- Joins a brace to a leg in a drone's landing gear, at each of four corners.
- Leg: 25 mm tube, passing straight through. The part is slid on from the leg's top end.
- Brace: 16 mm tube with a 14 mm bore. Its axis meets the leg's at 73.6° from the leg's upward direction, and its end is 34 mm from the crossing point.
- An M4 bolt crosses the leg 16 mm below the crossing point, square to the plane of both tubes.
- About 150 N along the brace at a hard landing, pull or push.
- Mud, crop chemicals, sun.
- 2,000 a year.

The angle is the same at all four corners, so one mould makes every tee. Glass-filled nylon, PA6-GF30, is stiff enough and needs no paint.

A 32 mm sleeve, 50 mm long, goes round the leg. Its bore is 25.1 mm in the middle and opens to 25.6 mm at the ends, so that a slide can leave from each side. The bolt hole is drilled in a jig afterwards.

The brace is glued over a 13.9 mm spigot, 26 mm long. The pockets in its sides leave about 760 mm² of its surface to the glue. Even if only half of that holds, 150 N shears the glue by about 0.4 MPa.

A branch that tapers from about 22 mm at the sleeve to 17 mm leads from sleeve to spigot and gives the tube a shoulder. Solid, it would sink and warp in the mould, so pockets from both sides core branch and spigot and leave a 3 mm web. A 4 mm radius eases the corner at the sleeve.

CAD program (CadQuery, mm):

```python
"""Tee."""

import math
import cadquery as cq

ARM_Z = 538  # axes of the side arms above the floor
PLATE_T, FRAME_GAP = 3, 60
DECK_LOW = ARM_Z - FRAME_GAP / 2 - PLATE_T
GEAR_Y, LEG_TOP, LEG_LEAN, LEG_RAKE = 35, (158, 227), 8.7, 14
SKID_D = 25
BRACE_Z = 147
BRACE_D = 16
BRACE_WALL = 1
TEE_R, TEE_HALF, TEE_BRANCH_R, TEE_SHOULDER, TEE_SPIGOT, TEE_BOLT_Z, TEE_BLEND = 16, 25, 13, 34, 26, -16, 4
CLEAR = {3: 3.4, 4: 4.5, 5: 5.5, 6: 6.6}


def sin(degrees):
    return math.sin(math.radians(degrees))


def cos(degrees):
    return math.cos(math.radians(degrees))


def tan(degrees):
    return math.tan(math.radians(degrees))


LEG_SLOPE = (tan(LEG_LEAN), tan(LEG_RAKE) / cos(LEG_LEAN))
CROSS = cq.Vector(0, GEAR_Y, BRACE_Z)


def leg_point(corner, z):
    """Where a leg's axis passes a height."""
    return cq.Vector(
        corner[0] * (LEG_TOP[0] + LEG_SLOPE[0] * (DECK_LOW - z)),
        GEAR_Y + corner[1] * (LEG_TOP[1] + LEG_SLOPE[1] * (DECK_LOW - z)),
        z,
    )


LEG_UP = leg_point((1, 1), DECK_LOW) - leg_point((1, 1), 0)
TEE_ANGLE = math.degrees(LEG_UP.getAngle(CROSS - leg_point((1, 1), BRACE_Z)))


def outline(points, radius):
    """A closed outline with rounded corners."""
    return cq.Sketch().polygon([*points, points[0]]).vertices().fillet(radius).reset()


def grown(points, by):
    """An anticlockwise outline with every side moved outward."""
    out = []
    for a, b, c in zip(points[-1:] + points[:-1], points, points[1:] + points[:1]):
        m, n = [cq.Vector(q[1] - p[1], p[0] - q[0], 0).normalized() for p, q in ((a, b), (b, c))]
        shift = (m + n) * (by / (1 + m.dot(n)))
        out.append((b[0] + shift.x, b[1] + shift.y))
    return out


def tee_moulding():
    """A sleeve for the leg with a cored spigot that the brace is glued onto."""
    r, end = BRACE_D / 2 - BRACE_WALL - 0.05, TEE_SHOULDER + TEE_SPIGOT
    root = [((TEE_R + 0.3 + w * cos(TEE_ANGLE)) / sin(TEE_ANGLE), w) for w in (7, -7)]
    pockets = [
        [*root, (TEE_SHOULDER - 3, -5), (TEE_SHOULDER - 3, 5)],
        *([(x, 4), (x, -4), (x + 9, -4), (x + 9, 4)] for x in (TEE_SHOULDER + 2, TEE_SHOULDER + 13.5)),
    ]
    profile = [
        (0, 0),
        (0, -TEE_BRANCH_R),
        (TEE_SHOULDER - 0.1, -(BRACE_D / 2 + 0.5)),
        (TEE_SHOULDER, -r),
        (end - 1.2, -r),
        (end - 0.2, -(r - 1)),
        (end, 0),
    ]
    branch = (
        cq.Workplane("XY")
        .polyline(profile)
        .close()
        .revolve(360, (0, 0, 0), (1, 0, 0))
        .rotate((0, 0, 0), (0, 1, 0), TEE_ANGLE - 90)
    )
    tee = (
        cq.Workplane("XY", origin=(0, 0, -TEE_HALF))
        .circle(TEE_R)
        .extrude(2 * TEE_HALF)
        .union(branch)
        .edges("%BSPLINE")
        .fillet(TEE_BLEND)
    )
    middle = cq.Plane(origin=(0, 0, 0), xDir=(sin(TEE_ANGLE), 0, cos(TEE_ANGLE)), normal=(0, -1, 0))
    for s in (-1, 1):
        tee = tee.cut(
            cq.Workplane(
                obj=cq.Solid.makeCone(
                    (SKID_D + 0.1) / 2, (SKID_D + 0.6) / 2, TEE_HALF, cq.Vector(0, 0, 0), cq.Vector(0, 0, s)
                )
            )
        )
        for pocket in pockets:
            sections = [
                outline(grown(pocket, by), 1).moved(cq.Location(cq.Vector(0, 0, s * y)))
                for y, by in ((1.5, 0), (TEE_BRANCH_R, 0.25))
            ]
            tee = tee.cut(cq.Workplane(middle).placeSketch(*sections).loft())
    return tee


bolt_hole = cq.Workplane("XZ", origin=(0, 0, TEE_BOLT_Z)).circle(CLEAR[4] / 2).extrude(2 * TEE_R, both=True)

result = tee_moulding().cut(bolt_hole)
```
